In a printer's extruder, a small lever presses filament against a driven wheel. It needs a pivot that stays free when its screw is tightened. Datum: the rear wall, on the pivot's axis.

- Screw: M3, passing through, clamping a front plate towards the rear wall. The two faces are 11 mm apart, and the pivot must keep them so.
- Lever: 10 mm thick, reamed 5.05 mm. Its rear face must run 0.8 mm in front of the wall, with about 0.2 mm of end play. Metal round its bore is 10 mm across.
- Load: 33 N sideways and 22 N upright, 40 N together. The 33 N act at the filament, 5 mm behind the wall's face; the 22 N act at the middle of the lever's thickness.
- Motion: 6° at each filament change, and small movements as the filament's thickness varies.
- No lubrication after assembly; warm surroundings.
- 400 a year.

The screw must clamp something other than the lever, so the bush is a spacer first: 11 mm long, it takes the clamping force from face to face. The lever turns on its 5 mm outside, with 0.05 mm of play in the 5.05 mm bore.

A collar of 7 mm diameter and 0.8 mm thickness at the rear holds the lever off the wall. The 10 mm lever then has 11 − 0.8 − 10 = 0.2 mm of end play.

The bore is 3.4 mm, clearance for M3, and the wall is 0.8 mm. Spread evenly, the load presses the bearing surface with 40 N / (5 × 10 mm) = 0.8 MPa. But the 33 N act 5 + 0.8 + 5 = 10.8 mm behind the lever's middle, and tilt it with 33 × 10.8 = 356 N mm. The play lets it tilt by 0.05 / 10 rad, or 0.3°, until only the bore's two ends bear. The rear end then takes 33 / 2 + 356 / 10 = 52 N sideways and 11 N upright, 53 N together. Even on only 0.5 mm of length that is 53 / (5 × 0.5) = 21 MPa, far below what makes brass or aluminium yield, and at a filament change the surfaces slide by only 0.3 mm. So brass runs dry against aluminium.

C360 turns cleanly, and collar, outside and bore come from one chucking before parting off. A 0.3 mm chamfer at the front leads it into the lever.

The part in CadQuery (millimetres):

```python
"""Lever bush."""

import cadquery as cq

BODY_FRONT = -16
BODY_MID = -5
LEVER_Y = -10.8
LEVER_T = 10
BUSH_D = 5
BUSH_COLLAR = (7, BODY_MID - LEVER_Y - LEVER_T / 2)
CLEAR = {2: 2.4, 2.5: 2.9, 3: 3.4, 4: 4.5, 5: 5.5, 6: 6.6}  # ISO 273 medium

BUSH_L = BODY_MID - BODY_FRONT

r, (wide, collar) = BUSH_D / 2, BUSH_COLLAR
bush = (
    cq.Workplane("XZ")
    .polyline([
        (CLEAR[3] / 2, 0),
        (wide / 2, 0),
        (wide / 2, collar),
        (r, collar),
        (r, BUSH_L - 0.3),
        (r - 0.3, BUSH_L),
        (CLEAR[3] / 2, BUSH_L),
    ])
    .close()
    .revolve(360, (0, 0, 0), (0, 1, 0))
)

result = bush
```
